- House-door key for a five-pin cylinder, carried on a ring of 0.8 mm wire.
- Datum: the plug's face for lengths, the blade's back for heights.
- Cuts: the first at 6.27 mm, then every 3.81 mm. Depth 1 leaves 8.36 mm of height and each further step takes 0.58 mm. The code here is 4-4-3-4-6.
- Pins: 2.9 mm across with pointed noses, waiting at 4.75 mm height; the key must lift them as it enters.
- Keyway: 2.1 mm wide. A ward on the right, from 1.1 to 2.5 mm height, reaches 0.05 mm short of the middle. The side walls start to close in at 4.9 mm on the left and at 5.6 mm on the right; above 6.1 mm the slot runs from 0.4 mm left to 0.65 mm right of the middle.
- Room: 8.6 mm high, 31 mm deep.
- Torque: 1 N·m if the door binds.
- Pockets, rain, daily use; 600,000 a year.

Locksmiths must be able to copy it, and it must not rust in a wet pocket. That means a copper alloy: hard nickel silver C770 sheet, 1.9 mm thick, blanked and milled. It is white right through and needs no plating. The bow's field is coined 0.1 mm deep on both sides, leaving a rim.

The blade is 8.5 mm high and 27 mm long. Its tip is only 3.4 mm high and rises at 45°, so it slides under the waiting pins and lifts them one by one. A shoulder stops on the plug's face and sets every cut under its pin. Each cut has a 2.38 mm flat and 45° flanks, so the pins ride out again.

Straight grooves clear the wards by 0.1 mm. The deepest takes 1 mm off the right side and leaves 0.9 mm of metal. This is the price of the keyway, and the reason for nickel silver: in half-hard brass C260 I estimate that the blade starts to twist at 0.66 N·m, short of the 1 N·m asked. Hard C770, which locksmiths can cut too, yields at about 585 MPa against the brass's 360 MPa, so the blade holds to 0.66 × 585 / 360 = 1.07 N·m. In return, the sheet takes about 1.6 times the force to blank and coin.

The bow is 22 mm wide for the fingers, with a wide three-cornered eye for the ring.

The part in CadQuery (millimetres):

```python
"""Key, of hard nickel silver C770 sheet."""

import cadquery as cq

CODE = (4, 4, 3, 4, 6)
FIRST_CUT, PITCH, FIRST_DEPTH, DEPTH_STEP, CUT_FLAT = 6.27, 3.81, 8.36, 0.58, 2.38
CUTS = [(FIRST_CUT + i * PITCH, FIRST_DEPTH - (number - 1) * DEPTH_STEP) for i, number in enumerate(CODE)]
KEY_T, BLADE_H, BLADE_L, TIP_H = 1.9, 8.5, 27, 3.4
BOW_L, BOW_W, BOW_Y, NECK_W, BOW_RIM, COIN = 23.5, 22, 3.8, 12, 1.2, 0.1
GROOVE_R = 20  # run-out of the grooves
GROOVES = [(1, 1, 2.6, 1), (1, 4.3, 4.8, 0.2), (1, 5.5, 9.5, 0.4), (-1, 4.8, 8.8, 0.65)]  # side, from y, to y, depth
KEY_EYE = [(3.4, 0, 2), (9, -9.6, 0.6), (9, 9.6, 0.6)]  # corners and their radii, from the bow's top


def rounded(corners):
    """A closed outline from its corners (x, y) or (x, y, radius)."""
    points = [cq.Vector(c[0], c[1], 0) for c in corners]
    face = cq.Face.makeFromWires(cq.Wire.makePolygon(points, close=True))
    for point, corner in zip(points, corners):
        if len(corner) > 2:
            vertex = min(face.Vertices(), key=lambda v: (v.Center() - point).Length)
            face = face.fillet2D(corner[2], [vertex])
    return cq.Workplane("XY").add(face.outerWire()).toPending()


def bow():
    side = [(-BOW_L + 6.3, BOW_W / 2, 4), (-4.8, BOW_W / 2, 4), (-2.4, NECK_W / 2 - 1)]
    return rounded([(-BOW_L, 0, 5), *[(x, -y, *r) for x, y, *r in side], *side[::-1]])


def key_blank():
    neck = cq.Workplane("XY").box(6, NECK_W, KEY_T).edges("|Z").fillet(1).translate((-3, BOW_Y, 0))
    blade = rounded([(0, 0), (BLADE_L - 2, 0, 1), (BLADE_L, 2, 1), (BLADE_L, TIP_H, 1),
                     (BLADE_L - BLADE_H + TIP_H, BLADE_H), (0, BLADE_H)]).extrude(KEY_T / 2, both=True)
    eye = rounded(KEY_EYE).extrude(KEY_T, both=True).translate((-BOW_L, BOW_Y, 0))
    return (
        bow().extrude(KEY_T / 2, both=True).translate((0, BOW_Y, 0))
        .union(neck)
        .union(blade)
        .cut(eye)
    )


def coined(blank):
    """A key blank with the field inside the bow's rim sunk on both sides."""
    field = bow().offset2D(-BOW_RIM).extrude(COIN, both=True)
    for z in (KEY_T / 2, -KEY_T / 2):
        blank = blank.cut(field.translate((0, BOW_Y, z)))
    return blank


key = coined(key_blank())

for side, low, high, depth in GROOVES:
    groove = (
        cq.Workplane("XZ", origin=(0, high, 0))
        .center(BLADE_L, side * (KEY_T / 2 - depth + GROOVE_R))
        .slot2D(2 * BLADE_L + 2 * GROOVE_R, 2 * GROOVE_R)
        .extrude(high - low)
    )
    key = key.cut(groove)

notch = (
    cq.Workplane("XY")
    .polyline([(-CUT_FLAT / 2, 0), (CUT_FLAT / 2, 0), (CUT_FLAT / 2 + 4, 4), (-CUT_FLAT / 2 - 4, 4)])
    .close()
    .extrude(KEY_T, both=True)
)
for x, y in CUTS:
    key = key.cut(notch.translate((x, y, 0)))

result = key
```
